- A drone's landing leg hangs between two upright aluminium cheeks, 3 mm thick and 34 mm apart. This part ties them together above the leg.
- Datum: the leg's pivot, midway between the cheeks; x outward from the aircraft, z up, y across the gap.
- Each cheek has two 4.1 mm holes for M4 screws, at x = -4 and 43, z = 73. With 10 mm screws, 7 mm enters this part.
- Room: a crank below reaches z = 56; the aircraft's hub plate lies above at z = 84.
- Load: the skid, 306 mm below the pivot, drags on grass along y. Taken as half of a 220 N landing, that is 110 N, and it pushes the cheeks over flatwise.
- Wet grass and dirt.
- Two an aircraft, 40 a year.

Flatwise, 3 mm cheeks are weak, and drag along the skid tries to lean both the same way. A pair of slim spacers would resist that far less. I use one block that lies flat against both and turns them into a box.

It is 57 mm long, 34 mm wide and 10 mm high, which leaves 12 mm above the crank. At each end a solid bar, 10 x 10 mm, runs from cheek to cheek and holds the M4 threads, tapped 9 mm deep from both faces for the 7 mm of screw.

Between the bars the block is pocketed from below, 37 x 29 mm, to save weight. A 2.5 mm roof stays on and keeps the rectangle from skewing in plan; 2.5 mm walls stay along the cheeks. Facing up, the pocket would hold 8 ml of water and dirt; facing down, it drains by itself. The threads lie at mid-height and the block fits either way up: it must be mounted with the pocket down.

Milling from 6061 suits 40 a year: the outline and the pocket come from one side.

The model, in CadQuery:

```python
"""Cheek brace. A pocketed block between the cheeks. z = 0 is the height of its screws, 73 mm above the leg's pivot."""

import cadquery as cq

CHEEK_GAP = 34
BRACE_SCREW_X = (-4, 43)
BRACE_H = 10
BRACE_BAR = 10
BRACE_WALL = 2.5
BRACE_TAP_DEPTH = 9

middle, span = sum(BRACE_SCREW_X) / 2, BRACE_SCREW_X[1] - BRACE_SCREW_X[0]
brace = cq.Workplane("XY", origin=(middle, 0, 0)).box(span + BRACE_BAR, CHEEK_GAP, BRACE_H)
pocket = (  # the pocket opens downward, so that it drains
    cq.Workplane("XY", origin=(middle, 0, BRACE_H / 2 - BRACE_WALL))
    .rect(span - BRACE_BAR, CHEEK_GAP - 2 * BRACE_WALL)
    .extrude(-BRACE_H)
    .edges("|Z")
    .fillet(4.5)
)
taps = (
    cq.Workplane("XZ", origin=(0, -CHEEK_GAP / 2, 0))
    .pushPoints([(x, 0) for x in BRACE_SCREW_X])
    .circle(2)
    .extrude(-BRACE_TAP_DEPTH)
)

result = brace.cut(pocket).cut(taps).cut(taps.mirror("XZ"))
```
